This shaft joins a frameless motor's rotor to a strain wave gear and a brake, while a slowly turning cable tube passes through its middle.

Positions are from the front bearing's rear face, positive toward the gear:
- Front bearing 30 x 42 x 7, 0 to 7 mm. It is already in the housing when the shaft enters from behind.
- Lip seal for a 30 mm shaft, 9 to 13 mm.
- Wave generator, 32 to 42 mm: 27 mm bore with one flat, 12.3 mm from the axis.
- Rotor, −28 to −6 mm: 33.55 mm bore, slid on from behind and bonded.
- Rear bearing, the same size, −36 to −29 mm.
- Brake hub, 27 mm bore, −45.7 to −36 mm, pressed on.
- Wave washer, 20.6 mm inside and 22.6 mm outside. It stands on the shaft's rear end, at −45.5 mm, and loads the cable tube's bearing.
- Cable tube, 19 mm outside, right through. No contact.
- 2.7 N m peak at 3,000 rpm; grease at the gear end.
- 900 a year.

Torque barely matters here: 2.7 N m gives about 1 MPa in the 27 mm ends. The bearings and the through bore set the sizes.

I turn it from 42CrMo4, since the bearing seats, press fits and seal land need ground steel. The bore is 20 mm, 0.5 mm clear of the tube all round. The thinnest wall is 2.3 mm, behind the milled flat that drives the wave generator.

Diameters step down from a 36.5 mm collar toward both ends, so each part slides on from its own end. The collar stops the rotor. A 33.5 mm shoulder on each side sets the bearings.

The bearing seats are ground 0.008 mm over size for a light press, and the 27 mm ends 0.03 mm over. The seal's land is only 29.92 mm, so it slips through the front bearing without scraping and the lip still has a ground surface.

The lip rubs at 4.7 m/s, which calls for a land of 55 HRC, and tempered 42CrMo4 has only about 30, so I have the land induction-hardened from 9 to 15 mm, before grinding. No wheel can grind a seat right into a sharp corner, so the seats have a turned relief 1 mm wide and 0.2 mm deep where they meet their shoulders, at 0, −29, −35.7 and 32 mm.

The model, in OpenSCAD:

```openscad
/*
Large motor shaft. z runs toward the gear, and the front bearing's rear face, the brief's zero, lies at z = 12.

The tables hold the sizes of a robot arm's whole joints, J1 to J6; the shaft uses only some of them.
*/

$fn = 96;
eps = 0.01;

bulkhead = [12, 22];  // cored housing
unit_top = 44;  // reducer size 25
spline_face = 56;  // its output side
shaft_seal = [30, 37, 4];  // lip seal: shaft, bore and width
stack = [-15, 5];  // motor
bearing = ["6806", 30, 42, 7];  // motor shaft
shoulder = 16.75;
shaft_end = 13.5;
flat = 1.2;
shaft_bore = 10;
tube_bearing = ["6703", 17, 23, 4];  // cable tube
star_face = 33.5;  // brake

SLIP = 0.04;
PRESS = 0.015;
RING_FIT = 0.004;
LEAD = 0.5;  // lead-in chamfer
RELIEF = [1, 0.2];  // turned into a ground seat at its shoulder, where the wheel runs out: wide, and deep under the ground size
WAVE_SPRING = 1;  // fitted height
SEAL_STOP = 1;
STAR = 1.5;
LINING = 0.5;
HUB_FLANGE = 1.7;
HUB_NOSE = 1.3;

shaft_seal_face = bulkhead[0] + bearing[3] + WAVE_SPRING + SEAL_STOP;
wave = [unit_top, spline_face - 2];  // wave generator's seat
rear_bearing = 2 - stack[0];
hub_foot = rear_bearing + bearing[3];
hub_flange = star_face + STAR + LINING;
hub_end = hub_flange + HUB_FLANGE + HUB_NOSE;
steady = hub_end - tube_bearing[3];  // the tube's shoulder, on which its bearing stands
shaft_rear = steady - WAVE_SPRING + 0.2;  // step in the hub's bore; the shaft ends 0.2 short of it

// Corners [r, z], or [r, z, chamfer], as plain corners.
function chamfered(points) = let (n = len(points)) [
    for (k = [0 : n - 1])
        let (p = points[k], here = [p[0], p[1]])
        each len(p) > 2
            ? [for (q = [points[(k + n - 1) % n], points[(k + 1) % n]])
                let (side = [q[0], q[1]] - here)
                here + side / norm(side) * p[2]]
            : [here]
];

// The ground seats
journal = bearing[1] / 2 + RING_FIT;
end = shaft_end + PRESS;
land = shaft_seal[0] / 2 - SLIP;  // the seal's land (under size, so that the bearing passes)
free = shaft_seal_face - SEAL_STOP;
step = 0.3 - hub_foot;
tail = 0.2 - shaft_rear;

collar = stack[1] + 1;
wide = RELIEF[0];
deep = RELIEF[1];

shaft_outline = [
    [shaft_bore, wave[1], 0.3],
    [end, wave[1], LEAD],
    [end, wave[0] + wide],
    [end - deep, wave[0] + wide],
    [end - deep, wave[0]],
    [land, wave[0], 0.3],
    [land, free + 0.1],
    [journal, free],
    [journal, bulkhead[0] + wide],
    [journal - deep, bulkhead[0] + wide],
    [journal - deep, bulkhead[0]],
    [shoulder, bulkhead[0]],
    [shoulder, collar + 2],
    [shoulder + 1.5, collar + 2],
    [shoulder + 1.5, collar],
    [shoulder, collar],
    [shoulder, -rear_bearing, 0.3],
    [journal - deep, -rear_bearing],
    [journal - deep, -rear_bearing - wide],
    [journal, -rear_bearing - wide],
    [journal, step, 0.3],
    [end - deep, step],
    [end - deep, step - wide],
    [end, step - wide],
    [end, tail, LEAD],
    [shaft_bore, tail, 0.3]
];

difference() {
    rotate_extrude()
        polygon(chamfered(shaft_outline));  // the seal's land is induction-hardened to 55 HRC from z = 21 to 27, before grinding
    translate([shaft_end - flat, -shaft_end, wave[0]])
        cube([5, 2 * shaft_end, wave[1] - wave[0] + eps]);  // drives the wave generator
}
```
